This arm carries the right drive wheel of a 5.2 kg robot, with the motors for the wheel and for a climbing leg. Datum: wheel axle; u forward, v up, w outward, with w = 0 lying 0.6 mm outside the tyre (70 mm across).

- It swings 14.7 degrees about u = 63, v = 0, in a 31.5 mm bearing between w = -20 and -17.5. A cover closing at w = 14.6 carries the outer pivot.
- Wheel motor, 27.7 x 37.8 mm, on the pivot axis; leg motor, 22 x 54 mm, at (42.2, 25.6). Both have their faces at w = 0 and point inward.
- Axle bearing 10 x 19 x 5 mm, w = -4 to 1.
- 3 mm gear pins at (48, 0), (27.2, 0) and (25.6, 23). Gears run from w = 2.4 to 14.3.
- A spring pulls with up to 14 N at (63, 42.5), w = -8.

Torques peak at 0.7 N m for the wheel and 2.7 N m for the leg. Dust and wet floors. 200,000 a year.

Two gear trains, two motors and the pivot have to keep their distances under load, and the walls must be thin. A zinc die casting does that in one piece, painted against damp.

The arm is a tray 14.6 mm deep, just enough for gears that end at 14.3, with a floor 2 mm thick and walls that thin from 2 mm at the floor to 1.7 mm at the rim. It is open outward, so the gears drop in from one side; only the wheel motor's pinion comes through the floor from the other, on its motor.

The wheel motor sits inside the pivot. A collar round it reaches in to w = -21, and its end is the journal, about 31.2 mm across in the 31.5 mm bearing. The motor's weight then does not swing with the wheel, and its leads hardly move. A second collar holds the leg motor.

The spring hooks on a 5 mm peg. At its root 14 N × 8 mm gives 112 N mm, about 9 MPa.

Gear pins stand in blind bores, so the floor stays closed to dust there. The walls and collars have draft for the die.

The model, in OpenSCAD:

```openscad
// Right wheel arm.

$fn = 180;
eps = 0.01;

DRAFT = 0.5;
PIN_DRAFT = 0.7;
THIN = 2.0;
ZINC_PILOT = 1.95;  // for a 2.2 screw in a die casting
LEAD_IN = 0.3;
ARM_L = 63;
ARM_X = 126;
ARM_W = 14.6;
ARM_END_R = 25.7;
WELL_IN = 106;
COARSE = 0.8;
PINION_Z = 12;
SECOND_Z = 40;
WHEEL_Z = 56;
IDLER_Z = 30;
PLANES = [[2.4, 6.2], [6.5, 10.3], [10.6, 14.3]];
SECOND_U = COARSE * (PINION_Z + WHEEL_Z) / 2;
FIRST_U = SECOND_U + COARSE * (PINION_Z + SECOND_Z) / 2;
IDLER_ANGLE = 42;
LEG_MOTOR_ANGLE = 9;
GEAR_PIN_FEET = [0.8, 0.8, 1.8];
END_PLAY = 0.1;
COLLAR_R = 16.6;
JOURNAL_R = 15.6;
LEG_COLLAR_R = 13;
COLLAR_L = 21;
HORN_V = 42.5;
PEG_R = 2.5;
ARM_SCREWS = [[72.8, 0], [60, 28], [8, 28], [20, -19.5]];

function polar(r, angle, at = [0, 0]) = at + r * [cos(angle), sin(angle)];

IDLER_AT = polar(COARSE * (WHEEL_Z + IDLER_Z) / 2, IDLER_ANGLE);
LEG_MOTOR_AT = polar(COARSE * (IDLER_Z + PINION_Z) / 2, LEG_MOTOR_ANGLE, IDLER_AT);

arm_pins = [[FIRST_U, 0], [SECOND_U, 0], IDLER_AT];
pin_tops = [PLANES[0][0] - 0.1, PLANES[0][0] - 0.1, PLANES[2][0] - 0.1];

// Two screws of the wheel motor, then two of the leg motor.
motor_screws = [
    [ARM_L, 8], [ARM_L, -8],
    LEG_MOTOR_AT + [0, 8.5], LEG_MOTOR_AT - [0, 8.5]
];

pivot = [ARM_L, 0];
shoulder = WELL_IN + 2.85 - ARM_X;

// A disc extruded from a to b, narrowing by lean degrees.
module disc(r, at, a, b, lean = DRAFT) {
    end_r = r - abs(b - a) * tan(lean);
    translate([at[0], at[1], min(a, b)])
        cylinder(h = abs(b - a), r1 = a < b ? r : end_r, r2 = a < b ? end_r : r);
}

// The belt line round the arm's circles, inset and extruded from a to b.
module arm_plan(inset, a, b, lean) {
    hull() {
        disc(ARM_END_R - inset, [0, 0], a, b, lean);
        disc(COLLAR_R - inset, pivot, a, b, lean);
        disc(3.8 - inset, [ARM_L, HORN_V - 1], a, b, lean);
        disc(15.4 - inset, IDLER_AT, a, b, lean);
    }
}

// A hole down from its mouth, with a lead-in; a drafted one measures d at half its depth.
module bore(d, at, mouth, end, lean = 0) {
    off = (mouth - end) / 2 * tan(lean);
    translate(at)
        rotate_extrude()
            polygon([
                [0, end],
                [d / 2 - off, end],
                [d / 2 + off, mouth - LEAD_IN],
                [d / 2 + off + LEAD_IN, mouth],
                [d / 2 + off + LEAD_IN, mouth + eps],
                [0, mouth + eps]
            ]);
}

module cored(d, at, mouth, end) {
    bore(d, at, mouth, end, PIN_DRAFT);
}

// A round pin pointing down, with a chamfered tip.
module pin(d, at, root, tip, lean = 0) {
    r = d / 2 - (root - tip) * tan(lean);
    translate(at)
        rotate_extrude()
            polygon([
                [0, tip],
                [r - LEAD_IN, tip],
                [r, tip + LEAD_IN],
                [d / 2, root],
                [0, root]
            ]);
}

difference() {
    union() {
        difference() {
            arm_plan(0, 0, ARM_W, PIN_DRAFT);
            arm_plan(THIN, THIN, ARM_W + eps, -PIN_DRAFT);
        }
        disc(COLLAR_R - 0.05, pivot, 0, shoulder, PIN_DRAFT);
        pin(2 * JOURNAL_R + 0.05, pivot, shoulder, -COLLAR_L, PIN_DRAFT);
        disc(LEG_COLLAR_R, LEG_MOTOR_AT, 0, -COLLAR_L);
        disc(PEG_R, [ARM_L, HORN_V], 0, -16);  // spring peg
        disc(11.6, [0, 0], 0, -5.4);
        translate([-9 / 2, 0.6 - ARM_END_R - 1.5 / 2, 0])
            cube([9, 1.5, THIN]);  // land for the gate
        for (i = [0:2])
            disc(3, arm_pins[i], THIN, pin_tops[i]);
        for (at = ARM_SCREWS)
            disc(2.5, at, THIN, ARM_W);
    }

    disc(13.95, pivot, 0, -COLLAR_L - eps, -PIN_DRAFT);
    disc(11.15, LEG_MOTOR_AT, 0, -COLLAR_L - eps, -DRAFT);

    cored(19.12, [0, 0], THIN, -4);
    disc(8.3, [0, 0], -4 + eps, -6, 0);
    disc(5.05, pivot, -eps, THIN + eps, 0);
    disc(6.05, LEG_MOTOR_AT, -eps, THIN + eps, 0);

    for (at = motor_screws)
        disc(1.4, at, -eps, THIN + eps, 0);
    for (at = ARM_SCREWS)
        cored(ZINC_PILOT, at, ARM_W, ARM_W - 6.5);

    for (i = [0:1])
        bore(3.05, arm_pins[i], pin_tops[i], GEAR_PIN_FEET[i] - END_PLAY);
    cored(3.15, arm_pins[2], pin_tops[2], GEAR_PIN_FEET[2] - END_PLAY);
}
```
